The front of a belly-landing survey drone holds the battery under a lift-off lid. This part is everything below that lid.

Positions: x ahead of the firewall, y left, z above ground.
1. It starts at x 228, sliding over a lip of the section behind, and tapers from 154 mm wide toward the lid's tip at x 337.
2. The lid's seam falls from z 62 at the rear to about z 30 near the tip. Lid bosses Ø9 with 6 × 3 mm magnets meet it at x 266, y ±38, z 47.5. The lid must not slide, and opens by hand.
3. Battery, 290 g, 47 mm wide, front at x 285, underside z 17.5. Landing: 100 m/s².
4. M3 points: tray x 268, y ±29, z 14; skid x 256, y ±18, z 3.
5. Button Ø8 at x 254, y 42; USB socket 6 × 12 mm at x 241.5, y 44; both at z 47.5.
6. Static pressure from both flanks at x 289.5, z 23, to a Ø3 nipple at y −31.
7. 120 a year.

In a landing the battery pushes ahead with 0.29 × 100 = 29 N. A 2 mm wall, 36 mm wide, meets the lowest 9 mm of the pack. Two 1.8 mm buttresses run ahead from it to the floor, so the push goes into the belly and not into bending a thin wall. A gap of 1.5 mm leaves room to lift the pack out.

The part is ASA, 1.2 mm thick, printed standing on its open rear rim in 0.2 mm layers, because the chin is steep.

Magnets hold the lid down but resist sliding poorly. So each magnet seat has a collar 2 mm high with a 9.6 mm bore round the lid's boss, and a lip along the seam lines the edges up. The shell stops at x 329, short of the lid's tip, where a fingernail gets under.

A shelf 2.4 mm thick carries button and socket. A 2 mm bore across the nose joins both flanks, which evens out the static pressure in a sideslip.

The part in CadQuery (millimetres):

```python
"""Nose."""

from math import copysign, cos, hypot, radians, sin
import cadquery as cq

SIDES = 1, -1
M3_INSERT = 4
BOSS_D = 8
LEAD_IN = 0.3
MAGNET_D = 6
MAGNET_H = 3
MAGNET_BOSS = 9
INSERT_DEEP = 5.5
BOSS_RUN = 18
WALL, PLAY, BURIED = 1.2, 0.2, 0.6
ROOT_Y = 77
BELLY_Z = 3  # flat land for the skid
ACROSS = (0, 0.3, 0.55, 0.75, 0.9)  # where the heights of a row stand, as parts of its half width
WIDE = ROOT_Y / ACROSS[-1]  # sections run on past the wing roots, and are cut off there
POD_ROWS = [  # x, half width, height of the widest line, five heights of the deck, five of the belly
    (-5, WIDE, 39, 62.5, 61, 55.5, 49, 44.5, 27, 27, 28.5, 32, 34.5),
    (17, WIDE, 40, 66.5, 65, 60, 52, 45.5, 17, 18, 23, 30, 34.5),
    (35, WIDE, 41, 69.5, 68, 62.5, 54, 47.5, 9, 10.5, 17, 27, 33.5),
    (60, WIDE, 42, 72.5, 71, 66, 58.5, 52, 0, 2, 10, 22, 32.5),
    (100, WIDE, 44, 76, 74.5, 70, 63.5, 57, -4, -2, 7, 19, 31),
    (136, WIDE, 44, 78, 77, 73, 66, 59.5, -4, -2, 7, 19, 30),
    (150, WIDE, 44, 83, 80.5, 74.5, 66.5, 60, -4, -2, 7, 19, 30),
    (175, WIDE, 44, 85.5, 82.5, 75, 66.5, 60, -4, -2, 7, 19, 30),
    (205, WIDE, 42, 84.5, 81, 71.5, 63, 56.5, -4, -2, 7, 19, 30.5),
    (230, WIDE, 39, 82.5, 79, 69, 57, 49, -4, -2, 7.5, 20, 31.5),
    (243, 77, 38, 81.5, 78.5, 70.5, 58.5, 48, -4, -2, 6, 17, 28),
    (258, 60, 39, 79.5, 77.5, 72.5, 64, 54, -3.5, -1.5, 4, 12, 23),
    (280, 47.5, 40, 75.5, 74, 70, 64, 55.5, 0, 1.5, 6, 13, 23),
    (305, 37.5, 40, 68, 66.5, 63.5, 59, 52.5, 9, 10.5, 14, 19, 27),
    (324, 26, 41, 59, 58, 56, 53.5, 49, 21, 22, 24.5, 28, 33),
    (334, 14, 42, 51, 50.5, 49.5, 48, 46, 32, 32.5, 34, 35.5, 38),
    (337, 4, 42, 44.5, 44.4, 44.1, 43.6, 43.1, 39.5, 39.6, 39.9, 40.4, 40.9)]
NOSE_SEAM = 228
NOSE_STATIONS = (NOSE_SEAM, 235, 242, 250, 258, 268, 280, 292, 304, 315, 323, 330, 334.5, 337)
LID_SEAM = [(220, 56, 63, 50), (238, 57, 61, 48), (250, 55.5, 57.5, 42), (264, 52, 52, 30), (282, 46, 44, 10), (305, 37, 37, 0), (322, 26, 33, 0), (345, 20, 22, 0)]  # x, y, z, lean of the cut
LID_LIP, LID_LIP_X = 3, (238, 284)
LID_MAGNET, LID_MAGNET_Z, LID_BRACKET, LID_NOTCH_X = (266, 38), 47.5, 60, 329  # the magnets' brackets stand square to the wall
LID_COLLAR, COLLAR_BORE = 2, MAGNET_BOSS + 3 * PLAY  # room for two prints to differ over the 76 mm between the collars
PITOT_D = 3
PITOT_BORE = 2
STATIC_AT, STATIC_DUCT, STATIC_BOSS = (289.5, -31, 23), 4.4, 8  # a duct joins two flush static ports, one on each side of the nose
SKID_BOSS = 6
SKID_SCREWS = [(x, s * 18) for x in (64, 256) for s in SIDES]
PANEL_AT, PANEL = (252.5, 60), (34, 50, 2.4)  # a shelf under the nose lid, for the safety button and the USB socket
SWITCH_AT = (254, 42)
SWITCH = (8, 10)
USB_AT = (241.5, 44)
USB = (6, 12, 11)
TRAY_Z = 14
TRAY_T = 1.5
TRAY_TOP = TRAY_Z + TRAY_T
TRAY_SCREWS = [(x, s * y) for x, y in ((126, 37), (268, 29)) for s in SIDES]
BATTERY_X = 237
BATTERY = (96, 47, 33)
BATTERY_STOP = (2, 36, 9)
BATTERY_PAD, BUTTRESS, BATTERY_ROOM = (40, 38, 2), (27, 12, 1.8), 1.5  # buttress: long at z = 0, y, thick
BATTERY_Z = TRAY_TOP + BATTERY_PAD[2]


def through(rows, x):
    """The row at x, on curves that pass through the given rows and never overshoot them."""
    k = min(max(sum(r[0] <= x for r in rows) - 1, 0), len(rows) - 2)
    h = rows[k + 1][0] - rows[k][0]
    t = (x - rows[k][0]) / h

    def slope(i, j):
        p, q = ((rows[n + 1][j] - rows[n][j]) / (rows[n + 1][0] - rows[n][0]) for n in (max(i - 1, 0), min(i, len(rows) - 2)))
        return 2 * p * q / (p + q) if p * q > 0 else 0

    return [(1 + 2 * t) * (1 - t) ** 2 * rows[k][j] + t * (1 - t) ** 2 * h * slope(k, j) + t * t * (3 - 2 * t) * rows[k + 1][j] + t * t * (t - 1) * h * slope(k + 1, j)
            for j in range(1, len(rows[0]))]


def both(x, y):
    return [(x, s * y) for s in SIDES]


def slab(x0=-300, x1=400, y0=-100, y1=100, z0=-10, z1=120):
    return cq.Workplane(origin=(x0, y0, z0)).box(x1 - x0, y1 - y0, z1 - z0, centered=False)


def seat(d, deep):
    """A bore that runs down from z = 0, with a lead-in at its mouth."""
    r = d / 2
    section = [(0, 0), (r + LEAD_IN, 0), (r, -LEAD_IN), (r, -deep), (0, -deep)]
    return cq.Workplane("XZ").polyline(section).close().revolve(360, (0, 0, 0), (0, 1, 0))


def pod_points(x):
    w, mid, *z = through(POD_ROWS, x)
    half = [*zip((f * w for f in ACROSS), z), (w, mid), *zip((f * w for f in ACROSS[::-1]), z[::-1])]
    return [cq.Vector(0, y, h) for y, h in half[::-1] + [(-y, h) for y, h in half[1:-1]]]


def pod_section(x, wall):
    """The pod's outline at x, set in by a wall that is measured square to the skin."""
    steps = (3, 2.6, 2.2, 1.9, 1.7)
    knots = [sum(((steps + steps[::-1]) * 2)[:k]) for k in range(21)]
    skin = cq.Edge.makeSpline(pod_points(x), periodic=True, parameters=knots)
    points = []
    for knot, p, before, after in zip(knots, pod_points(x), pod_points(x - 1), pod_points(x + 1)):
        inward = cq.Vector(1, 0, 0).cross(skin.tangentAt(knot, mode="parameter"))
        points.append(p + inward * (wall * hypot(1, (after - before).dot(inward) / 2)) + cq.Vector(x, 0, 0))
    return cq.Wire.assembleEdges([cq.Edge.makeSpline(points, periodic=True, parameters=knots)])


def pod(stations, wall=0):
    """The pod through these stations, or the room that a wall leaves in it: flat at the wing roots and the belly."""
    side = ROOT_Y - wall
    body = cq.Solid.makeLoft([pod_section(x, wall) for x in stations if not wall or x < NOSE_STATIONS[-2]])
    return cq.Workplane(obj=body).intersect(slab(y0=-side, y1=side, z0=BELLY_Z + wall))


def under_lid_seam(shift=0):
    """All that lies below the lid's seam, which cuts the wall nearly square; the shift runs up along the skin."""
    sections = []
    for x, y, z, lean in LID_SEAM:
        c, s = cos(radians(lean)), sin(radians(lean))
        inner, outer = ((y - shift * s + reach * c, z + shift * c + reach * s) for reach in (-9, 9))
        half = [inner, outer, (100, outer[1] + 1), (100, -10)]
        points = [(x, *p) for p in half] + [(x, -u, v) for u, v in half[::-1]]
        sections.append(cq.Wire.makePolygon([cq.Vector(*p) for p in points], close=True))
    return cq.Workplane(obj=cq.Solid.makeLoft(sections))


def nose_shell():
    return pod(NOSE_STATIONS).cut(pod(NOSE_STATIONS, WALL))


fittings = (
    cq.Workplane("XY")
    .pushPoints([(x, y + copysign(BOSS_RUN / 2, y)) for x, y in TRAY_SCREWS[2:]])
    .slot2D(BOSS_RUN + BOSS_D - PLAY, BOSS_D - PLAY, 90)
    .extrude(TRAY_Z)
)
fittings = fittings.union(
    cq.Workplane(origin=(0, 0, BELLY_Z)).pushPoints(SKID_SCREWS[2:]).circle(BOSS_D / 2).extrude(SKID_BOSS)
)

stop_x, stop_top = BATTERY_X + (BATTERY[0] + BATTERY_STOP[0]) / 2 + BATTERY_ROOM, BATTERY_Z + BATTERY_STOP[2]
fittings = fittings.union(
    cq.Workplane(origin=(stop_x, 0, 0)).box(*BATTERY_STOP[:2], stop_top, centered=(True, True, False))
)
for s in SIDES:  # buttresses take the battery's weight in a landing
    fittings = fittings.union(
        cq.Workplane("XZ", origin=(0, s * BUTTRESS[1], 0))
        .polyline([(stop_x, 0), (stop_x + BUTTRESS[0], 0), (stop_x, stop_top - 0.5)])
        .close()
        .extrude(BUTTRESS[2] / 2, both=True)
    )

for x, y in both(*LID_MAGNET):
    bracket = (
        cq.Workplane(origin=(x, y, LID_MAGNET_Z))
        .transformed(rotate=(0, 0, copysign(LID_BRACKET, y)))
        .center(BOSS_RUN / 2, 0)
        .slot2D(BOSS_RUN + MAGNET_BOSS, MAGNET_BOSS)
        .extrude(-MAGNET_H - WALL)
    )
    # collars round the lid's bosses keep it from sliding
    collar = (
        cq.Workplane(origin=(x, y, LID_MAGNET_Z + LID_COLLAR))
        .circle(COLLAR_BORE / 2 + WALL)
        .extrude(-(LID_COLLAR + MAGNET_H + WALL))
    )
    fittings = fittings.union(bracket).union(collar)

panel_z = LID_MAGNET_Z - PANEL[2]
panel = (
    cq.Workplane(origin=(*PANEL_AT, panel_z))
    .box(*PANEL, centered=(True, True, False))
    .edges("|Z")
    .fillet(2)
    .cut(cq.Workplane(origin=(*SWITCH_AT, panel_z)).circle(SWITCH[0] / 2 + PLAY).extrude(PANEL[2]))
    .cut(cq.Workplane(origin=(*USB_AT, panel_z)).rect(USB[0] + 2 * PLAY, USB[1] + 2 * PLAY).extrude(PANEL[2]))
)
fittings = fittings.union(panel)

static_mouth = (STATIC_AT[0] - STATIC_BOSS, *STATIC_AT[1:])
fittings = fittings.union(
    cq.Workplane("YZ", origin=static_mouth).circle(PITOT_D / 2 + PLAY + WALL).extrude(STATIC_BOSS)
).union(
    cq.Workplane(origin=(STATIC_AT[0], 0, STATIC_AT[2])).box(STATIC_DUCT, 2 * ROOT_Y, STATIC_DUCT)
)

# lip that locates the lid
lip = (
    under_lid_seam(LID_LIP)
    .cut(under_lid_seam(-LID_LIP))
    .intersect(slab(*LID_LIP_X))
    .cut(pod(NOSE_STATIONS, 2 * WALL + PLAY))
)
fittings = fittings.union(lip).intersect(pod(NOSE_STATIONS, BURIED))

lid_room = (
    slab(LID_SEAM[0][0] + 1, LID_SEAM[-1][0] - 1, -90, 90, 0)
    .cut(under_lid_seam())
    .cut(pod(NOSE_STATIONS, WALL + PLAY))
)
nose = nose_shell().union(fittings).cut(lid_room)

for x, y in TRAY_SCREWS[2:]:
    nose = nose.cut(seat(M3_INSERT, INSERT_DEEP).translate((x, y, TRAY_Z)))
for x, y in SKID_SCREWS[2:]:
    from_below = seat(M3_INSERT, SKID_BOSS + 1).rotate((0, 0, 0), (1, 0, 0), 180)
    nose = nose.cut(from_below.translate((x, y, BELLY_Z)))
for x, y in both(*LID_MAGNET):
    nose = nose.cut(seat(MAGNET_D + PLAY, MAGNET_H).translate((x, y, LID_MAGNET_Z)))
    nose = nose.cut(seat(COLLAR_BORE, LID_COLLAR).translate((x, y, LID_MAGNET_Z + LID_COLLAR)))

nose = nose.cut(slab(x0=LID_NOTCH_X))  # room for a nail under the lid's tip
nose = (
    nose.cut(
        cq.Workplane("XZ", origin=(STATIC_AT[0], 0, STATIC_AT[2])).circle(PITOT_BORE / 2).extrude(ROOT_Y, both=True)
    )
    .cut(cq.Workplane("YZ", origin=static_mouth).circle(PITOT_D / 2 + PLAY).extrude(STATIC_BOSS - PITOT_BORE + PLAY))
    .cut(cq.Workplane("YZ", origin=static_mouth).circle(PITOT_BORE / 2 - 0.1).extrude(STATIC_BOSS))
)

result = nose
```
